Sacks climbing a sloping belt are kept in line by a steel guide on each side, and this part holds the guide. Zero is the top outer corner of the conveyor's side member, a folded channel 110 mm high whose outer face is free, and flat from 7 mm below zero, where its bend ends. The guide's back is 177 mm inboard, and the guide covers heights from 15 to 105 mm. The moving belt begins 123 mm inboard, just below zero, and nothing may touch it. A 70 kg sack can lean on the guide with half its weight, 350 N; assume one bracket takes it all. Allow for 160 a year.

The bracket has to go up past the channel, over the belt's edge and in to the guide. An L cut flat from 6 mm S235 does that without a bend, because the push acts in the plane of the plate.

The upright is 25 mm wide and lies outside the channel, where its edge has 53 mm of flat face to be welded along, below the channel's bend. The arm runs inward from 45 to 70 mm up, well clear of the belt, and meets the guide's back near mid-height.

A push of 350 N acts 57.5 mm above the channel's top, which is 64 mm above the weld, and bends the upright with 22.5 N m. Its section modulus is 6 x 25² / 6 = 625 mm³, so the stress is 36 MPa. The outer corners are rounded to 10 mm for people walking past. The edges themselves, if left as sharp as the laser cuts them, can cut a hand, so they have a break of 0.3 mm x 45° all round both faces. It runs on along the stretches to be welded, where so small a break does no harm.

The model, in build123d:

```python
"""Guide bracket."""

import functools
import math
from collections import namedtuple
from build123d import *

Holes = namedtuple("Holes", "plane points d depth tapped through head", defaults=(False, False, None))  # head: a counterbore, (d, depth)
X, Y, Z = Vector(1, 0, 0), Vector(0, 1, 0), Vector(0, 0, 1)
SIDES = (-1, 1)


def facing(way, x=0, y=0, z=0):
    """The plane through a point that looks along way."""
    return Plane((x, y, z), x_dir=Y if abs(way.X) > 0.9 else X - way * way.X, z_dir=way)


def polar(r, angle):
    return r * math.cos(math.radians(angle)), r * math.sin(math.radians(angle))


def grid_of(across, along, x=0, y=0):
    return [(x + a * across / 2, y + b * along / 2) for a, b in ((1, 1), (-1, 1), (-1, -1), (1, -1))]


PITCH = {3: 0.5, 4: 0.7, 5: 0.8, 6: 1, 8: 1.25, 10: 1.5, 12: 1.75, 16: 2, 20: 2.5, 24: 3}
DRILL_POINT = 140
EDGE_BREAK = 0.3  # x 45 degrees, dressed by hand on the cut edges that stay open to the hand
TABLE_Z = 2120
TABLE_T = 30
SEAT_PAD_T = 10
LEG, LEG_WALL, LEG_GAP = 200, 6, 1180
TIE = 180
TIE_WALL = 5
FOOT_T = 20
LOWER_ARM = 1300
EYE_W = 50
EYE_REACH = 80
ROOT_GAP = 3
DRIVE_ROD_W = 80
DRIVE_ROD_WALL = 5
CHAIN_PITCH = 9.525  # ISO 606 06B
TINE_PITCH = 12 * CHAIN_PITCH
JAW_PLATE_L = 630
JAW_TUBE = 30  # inside the plate; it takes the tines' twist to the arms
CONVEYOR_HALF = 473
BELT_W = 700
BELT_T = 3
DRUM_D = 113
CHANNEL_H = 110
CHANNEL_T = 3
CHANNEL_RISE = 60
BED_T = 3
BED_SHORT = 75
TAKE_UP_T = 10
TAKE_UP_W = 36
AXLE_FLATS, TORQUE_PLATE_T = 20, 15  # a drum motor's axle lies with its flats in two forked plates
RETURN_D, RETURN_HALF, HANGER_T, HANGER_H = 50, 425, 6, 52  # rollers under the low belt's lower run
SENSOR_D = 18
SENSOR_TAB_T = 4
SENSOR_TAB_H = 50
SENSOR_Z = 32
PICK_X = 2845
PICK_Z = 2420
ROLLERS = 16
ROLLER_DROP = 36
DRIVE_CHAIN_SPAN, DRIVE_CHAIN_SLOPE, CHAIN_TAKE_UP = 33 * CHAIN_PITCH, -40, 12  # 84 links
ROLLER_XS = [TINE_PITCH * (k - (ROLLERS - 1) / 2) for k in range(ROLLERS)]
HEAD_ROLLER = Vector(PICK_X + ROLLER_XS[0], 0, PICK_Z)
PICK_MOTOR = HEAD_ROLLER + Plane.XZ.from_local_coords(polar(DRIVE_CHAIN_SPAN, DRIVE_CHAIN_SLOPE))
END_STOP_W = 400
END_STOP_T = 8
END_STOP_FOOT = 2270
END_STOP_TOP = 2540
MOTOR_PLATE_W, MOTOR_PLATE_H, MOTOR_PLATE_T = 240, 390, 10
INCLINE_HEAD, INCLINE, INCLINE_SPAN = Vector(3812, 0, 2395), 21, 1620
LOW_HEAD, LOW_SPAN, LOW_MODULES = Vector(5470, 0, 1785), 7106, 3
GUIDE_Y = 290
GUIDE_T = 6
POST = 50
POST_WALL = 2.5
PAD_T = 6
PAD_LIP, PAD_ANCHOR = 30, 78  # the anchor stands outside the leg, clear of the ties
PICK_LEGS, INCLINE_LEGS, LOW_LEGS = (PICK_X - 7 * TINE_PITCH, PICK_X + 7 * TINE_PITCH), (3870, 4530, 5190), (5490, 7550, 10490, 12550)


def incline_underside(x):
    return INCLINE_HEAD.Z - (x - INCLINE_HEAD.X) * math.tan(math.radians(INCLINE)) - (CHANNEL_H - CHANNEL_RISE) / math.cos(math.radians(INCLINE))


HOUSE_HALF = 1200
HOUSE_H = 2950
HOUSE_L = 3450
FRAME = 100
FRAME_WALL = 3
SKIN_T = 1.5
HEAD_RAIL_WALL = 6
HOUSE_POSTS, SILL_Z, CHUTE_SILL_Z = (50, 2380, 3220), 1817, 1980
CROSS_W = 1400
CROSS_HALF = 790
CROSS_SPAN = 2550
Guide = namedtuple("Guide", "size length carriage screw rows shim")  # a bought rack axis
DECK_AXIS, LIFT_AXIS = Guide(60, HOUSE_L, 400, 12, (360, 290), 3), Guide(120, HOUSE_H - 140, 400, 16, (350, 280), 3)  # shims are picked to suit the weldments
DECK_L = 2250
DECK_BAR_H = 130
DECK_BAR_T = 10
DECK_HALF = HOUSE_HALF - 0.75 * DECK_AXIS.size - DECK_AXIS.shim - DECK_BAR_T
DECK_ROLLERS = 12
DECK_PITCH = 156
DECK_FIRST = 480
DRIVER_AT = (560, 114)
AXLES_OF = {"pick": (CONVEYOR_HALF - CHANNEL_T, 15, 8), "drum": (CONVEYOR_HALF - CHANNEL_T, 25, 12), "cross": (CROSS_HALF - CHANNEL_T, 25, 12),
            "return": (RETURN_HALF, 15, 8), "deck": (DECK_HALF, 15, 8)}  # half length, d, thread
BRACE_Z, OUTRIGGER_L = 650, 880
PLATFORM_X = 3550
PLATFORM_L = 1700
PLATFORM_W = 1800
PLATFORM_T = 5
CHEEK_T = 12
TUBES = {
    "drive rod": (DRIVE_ROD_W, EYE_W, DRIVE_ROD_WALL, LOWER_ARM - 2 * (EYE_REACH + ROOT_GAP)),
    "jaw tube": (JAW_TUBE, JAW_TUBE, 2, JAW_PLATE_L - 20),
    "pedestal leg": (LEG, LEG, LEG_WALL, TABLE_Z - SEAT_PAD_T - TABLE_T - FOOT_T),
    "pedestal tie": (TIE - 30, TIE, TIE_WALL, LEG_GAP - LEG),
    "pedestal joist": (100, 150, TIE_WALL, LEG_GAP - TIE + 30),
    "pick leg": (POST, POST, POST_WALL, PICK_Z + ROLLER_DROP - CHANNEL_H - PAD_T),
    "low leg": (POST, POST, POST_WALL, LOW_HEAD.Z + CHANNEL_RISE - CHANNEL_H - PAD_T),
    **{f"{name} incline leg": (POST, POST, POST_WALL, incline_underside(x) - PAD_T, -INCLINE) for name, x in zip(("long", "middle", "short"), INCLINE_LEGS)},
    "cross tie": (POST, POST, POST_WALL, 2 * (CONVEYOR_HALF - POST)),
    "pick tie": (POST, POST, POST_WALL, PICK_LEGS[1] - PICK_LEGS[0] - POST),
    "incline tie": (POST, POST, POST_WALL, INCLINE_LEGS[1] - INCLINE_LEGS[0] - POST),
    "end tie": (POST, POST, POST_WALL, LOW_LEGS[1] - LOW_LEGS[0] - POST),
    "middle tie": (POST, POST, POST_WALL, LOW_LEGS[2] - LOW_LEGS[1] - POST),
    "bed bearer": (POST, POST, POST_WALL, 2 * (CONVEYOR_HALF - CHANNEL_T)),
    "cross bed bearer": (POST, 80, FRAME_WALL, 2 * (CROSS_HALF - CHANNEL_T)),
    "housing post": (FRAME, FRAME, FRAME_WALL, HOUSE_H - FRAME - PAD_T),
    "lift post": (FRAME, FRAME, 2 * FRAME_WALL, HOUSE_H - FRAME - PAD_T),
    "housing head rail": (FRAME, FRAME, HEAD_RAIL_WALL, HOUSE_POSTS[2] + FRAME / 2),
    "housing side rail": (FRAME, FRAME, FRAME_WALL, HOUSE_POSTS[1] - HOUSE_POSTS[0] - FRAME),
    "housing short rail": (FRAME, FRAME, FRAME_WALL, HOUSE_POSTS[2] - HOUSE_POSTS[1] - FRAME),
    "housing cross rail": (FRAME, FRAME, FRAME_WALL, 2 * HOUSE_HALF - FRAME),
    "platform beam": (FRAME, FRAME, 5, 2 * (HOUSE_HALF - 0.75 * LIFT_AXIS.size - LIFT_AXIS.shim - CHEEK_T)),
    "platform riser": (FRAME - 20, FRAME - 20, FRAME_WALL, 310),
    "platform bearer": (FRAME, POST, 4, PLATFORM_L - 2 * POST),
    "platform rim": (POST, POST, POST_WALL, PLATFORM_L),
    "outrigger": (POST, POST, POST_WALL, OUTRIGGER_L),
    "outrigger brace": (POST, POST, POST_WALL, (BRACE_Z - PAD_T - POST) * math.sqrt(2), 45, -45),
    "deck tie": (70, 30, FRAME_WALL, 2 * DECK_HALF),
}


def outline(circles):
    """The face that a band encloses which runs anticlockwise round circles (u, v, r); a negative r is a hollow corner."""
    touches = []
    for (u, v, r), (p, q, s) in zip(circles, circles[1:] + circles[:1]):
        out = math.degrees(math.atan2(q - v, p - u) - math.acos((r - s) / math.hypot(p - u, q - v)))
        touches.append((Vector(u, v) + Vector(polar(r, out)), Vector(p, q) + Vector(polar(s, out))))
    with BuildSketch() as sketch:
        with BuildLine():
            for (start, end), (onward, _) in zip(touches, touches[1:] + touches[:1]):
                Line(start, end)
                TangentArc(end, onward, tangent=end - start)
        make_face()
    return sketch.sketch


def corners(u0, u1, v0, v1, r):
    return [(u0 + r, v0 + r, r), (u1 - r, v0 + r, r), (u1 - r, v1 - r, r), (u0 + r, v1 - r, r)]


def turned(profile):
    """A solid of revolution about z, from its section in (diameter, z)."""
    with BuildPart() as body:
        with BuildSketch(Plane.XZ):
            Polygon(*[(d / 2, z) for d, z in profile], align=None)
        revolve(axis=Axis.Z)
    return body.part


def drill(*patterns):
    """Drills, taps and counterbores patterns of holes in the part that is being built."""
    for holes in patterns:
        d, depth = holes.d, holes.depth
        section = [(0, 1), (holes.head[0], 1), (holes.head[0], -holes.head[1]), (d, -holes.head[1])] if holes.head else [(0, 1), (d, 1)]
        if holes.through:
            section += [(d, -depth - 1), (0, -depth - 1)]
        else:
            section += [(d, -depth)]
            if holes.tapped:
                d, depth = d - PITCH[d], depth + 3 * PITCH[d]
                section += [(d, -holes.depth), (d, -depth)]
            section += [(0, -depth - d / 2 / math.tan(math.radians(DRILL_POINT / 2)))]
        tool = turned(section)
        with Locations(holes.plane), Locations(*holes.points):
            add(tool, mode=Mode.SUBTRACT)


def plate(flat, thickness, *patterns, centred=False, dressed=False):
    with BuildPart() as piece:
        extrude(flat, thickness / 2 if centred else thickness, dir=Z, both=centred)
        if dressed:
            chamfer([edge for face in piece.faces().filter_by(Plane.XY) for edge in face.outer_wire().edges()], EDGE_BREAK)
        drill(*patterns)
    return piece.part


def blank(length, width, corner=0, holes=(), d=0):
    with BuildSketch() as flat:
        Rectangle(length, width)
        if corner:
            fillet(flat.vertices(), corner)
        if holes:
            with Locations(*holes):
                Circle(d / 2, mode=Mode.SUBTRACT)
    return flat.face()


BEDS = {"incline": (INCLINE_SPAN - 2 * BED_SHORT, BELT_W), "low": ((LOW_SPAN - 2 * BED_SHORT) // LOW_MODULES, BELT_W), "cross": (CROSS_SPAN - 2 * BED_SHORT, CROSS_W)}


def guide_bracket_flat():
    reach = CONVEYOR_HALF - GUIDE_Y - GUIDE_T
    with BuildSketch() as flat:
        Polygon((0, -60), (0, 45), (reach, 45), (reach, 70), (-25, 70), (-25, -60), align=None)
        fillet(flat.vertices().group_by(Axis.X)[0], 10)
    return flat.face()


def gearmotor_screws(size):
    return grid_of(0.7 * size, 0.7 * size)


def motor_centre(guide):
    """Where the pinion lies in a carriage: along it, and above the track's seat."""
    return guide.carriage / 2, 1.55 * guide.size


def carriage_screws(guide):
    return [p for row in guide.rows for p in grid_of(row, 0.8 * guide.size, guide.carriage / 2, 1.6 * guide.size)]


def shim_middle(guide, side):
    """The middle of the four screws at one end of a carriage."""
    return guide.carriage / 2 + side * sum(guide.rows) / 4, 1.6 * guide.size


GEARMOTOR, LIFT_GEARMOTOR = 100, 180
LIFT_SHIM_FROM, LIFT_SHIM_L = 40, 155  # from the gear motor's shaft
GEARMOTOR_SCREW = {GEARMOTOR: (8, 100), LIFT_GEARMOTOR: (12, 200)}
SPLINE_D = 54
DECK_ROLLER_Z, DECK_TIE_Z = -28, -38  # from the track's seat
DRIVER_TAPS = Holes(facing(-Z), [(s * 90, 0) for s in SIDES], 8, 12, True)
DECK_ROLLER_XS = [DECK_FIRST + k * DECK_PITCH for k in range(DECK_ROLLERS)]


def motor_plate_flat():
    with BuildSketch() as flat:
        add(blank(MOTOR_PLATE_W, MOTOR_PLATE_H, 5))
        with Locations((0, PICK_MOTOR.Z - PICK_Z - ROLLER_DROP + CHANNEL_H + MOTOR_PLATE_H / 2)), Locations(*gearmotor_screws(GEARMOTOR)):
            SlotCenterToCenter(CHAIN_TAKE_UP, 10, rotation=DRIVE_CHAIN_SLOPE, mode=Mode.SUBTRACT)
    return flat.face()


def torque_plate_flat():
    """Its fork is open toward the belt's head, and the belt pulls the axle home."""
    axle = AXLES_OF["drum"][1]
    with BuildSketch() as flat:
        with Locations((8, 0)):
            RectangleRounded(64, 76, 5)
        with Locations((axle / 2, 0)):
            Rectangle(2 * axle, AXLE_FLATS + 0.3, align=(Align.MAX, Align.CENTER), mode=Mode.SUBTRACT)
    return flat.face()


def shim_flat(guide):
    """It lies under the four screws at one end of a carriage."""
    screws = grid_of((guide.rows[0] - guide.rows[1]) / 2, 0.8 * guide.size)
    return blank(*(2 * v + 2.5 * guide.screw for v in screws[0]), 3, screws, guide.screw + 2)


def lift_shim_flat():
    """It reaches on under two of the gear motor's screws, so that they too clamp the platform's cheek on metal."""
    along, above = motor_centre(LIFT_AXIS)
    middle = Vector(shim_middle(LIFT_AXIS, 1))
    carriage = [Vector(p) - middle for p in carriage_screws(LIFT_AXIS) if p[0] > along]
    with BuildSketch() as flat:
        with Locations(Vector(along, above) - middle):
            with Locations((LIFT_SHIM_FROM, 0)):
                RectangleRounded(LIFT_SHIM_L, LIFT_GEARMOTOR, 3, align=(Align.MIN, Align.CENTER))
            with Locations(*[p for p in gearmotor_screws(LIFT_GEARMOTOR) if p[0] > 0]):
                Circle(GEARMOTOR_SCREW[LIFT_GEARMOTOR][0] / 2 + 1, mode=Mode.SUBTRACT)
        with Locations(*carriage):
            Circle(LIFT_AXIS.screw / 2 + 1, mode=Mode.SUBTRACT)
    return flat.face()


def deck_bar_flat():
    with BuildSketch() as flat:
        add(outline(corners(0, DECK_L, DECK_TIE_Z - 22, DECK_BAR_H + 12, 12)))
        with Locations(*carriage_screws(DECK_AXIS)):
            Circle(7, mode=Mode.SUBTRACT)
        with Locations(*[(x, DECK_ROLLER_Z) for x in DECK_ROLLER_XS], *[Vector(DRIVER_AT) + p for p in DRIVER_TAPS.points]):
            Circle(5, mode=Mode.SUBTRACT)
    return flat.face()


def platform_cheek_flat():
    reach = PLATFORM_X + PLATFORM_L - HOUSE_POSTS[2] - FRAME / 2
    with BuildSketch() as flat:
        Polygon((90, 0), (reach - 560, 0), (reach, 200), (reach, 300), (420, 300), (300, LIFT_AXIS.carriage), (90, LIFT_AXIS.carriage), align=None)
        fillet(flat.vertices(), 12)
        with Locations(*[(z, x) for x, z in carriage_screws(LIFT_AXIS)]):
            Circle(9, mode=Mode.SUBTRACT)
        with Locations(motor_centre(LIFT_AXIS)[::-1]):
            Circle(SPLINE_D / 2 + 4, mode=Mode.SUBTRACT)
            with Locations(*gearmotor_screws(LIFT_GEARMOTOR)):
                Circle(7, mode=Mode.SUBTRACT)
    return flat.face()


RETURN_Z, HANGER_Z = -DRUM_D / 2 - BELT_T - RETURN_D / 2, CHANNEL_RISE - CHANNEL_H - HANGER_H / 2  # from the drums' axes
PANEL_LOW = (PAD_T + FRAME, SILL_Z - FRAME / 2)
FLATS = {  # outline and thickness of the plain laser-cut pieces
    "stand pad": (lambda: blank(70, 70 + 2 * PAD_LIP, 8, [(0, PAD_ANCHOR - PAD_LIP)], 14), PAD_T),
    "housing pad": (lambda: blank(FRAME, 180, 8, [(0, 65)], 18), PAD_T),
    "motor plate": (motor_plate_flat, MOTOR_PLATE_T),
    "end stop": (lambda: blank(END_STOP_W, END_STOP_TOP - END_STOP_FOOT, 10), END_STOP_T),
    "torque plate": (torque_plate_flat, TORQUE_PLATE_T),
    "roller hanger": (lambda: blank(50, HANGER_H, 3, [(0, RETURN_Z - HANGER_Z)], 9), HANGER_T),
    "deck shim": (functools.partial(shim_flat, DECK_AXIS), DECK_AXIS.shim),
    "lift shim": (lift_shim_flat, LIFT_AXIS.shim),
    "take-up lug": (lambda: blank(TAKE_UP_W, TAKE_UP_W, 2), TAKE_UP_T),
    "sensor tab": (lambda: blank(36, SENSOR_TAB_H, 3, [(0, SENSOR_Z - SENSOR_TAB_H / 2)], SENSOR_D + 0.5), SENSOR_TAB_T),
    **{f"{name} bed": (functools.partial(blank, *size), BED_T) for name, size in BEDS.items()},
    "guide bracket": (guide_bracket_flat, PAD_T),
    "side panel": (lambda: blank(TUBES["housing side rail"][3] / 2, PANEL_LOW[1] - PANEL_LOW[0]), SKIN_T),  # two to a wall, as sheet is 1500 wide
    "end panel": (lambda: blank(TUBES["housing cross rail"][3] / 2, PANEL_LOW[1] - PANEL_LOW[0]), SKIN_T),
    "upper panel": (lambda: blank(TUBES["housing cross rail"][3], HOUSE_H - SILL_Z - 1.5 * FRAME), SKIN_T),
    "chute panel": (lambda: blank(TUBES["housing cross rail"][3], HOUSE_H - CHUTE_SILL_Z - 1.5 * FRAME), SKIN_T),
    "tall panel": (lambda: blank(HOUSE_H - FRAME - PANEL_LOW[0], TUBES["housing short rail"][3]), SKIN_T),
    "deck bar": (deck_bar_flat, DECK_BAR_T),
    "platform cheek": (platform_cheek_flat, CHEEK_T),
    "platform plate": (lambda: blank(PLATFORM_L / 2, PLATFORM_W), PLATFORM_T),  # in two halves
}


def cut_plate(name, *patterns, centred=True, dressed=False):
    flat, thickness = FLATS[name]
    return plate(flat(), thickness, *patterns, centred=centred, dressed=dressed)


result = cut_plate('guide bracket', dressed=True)
```
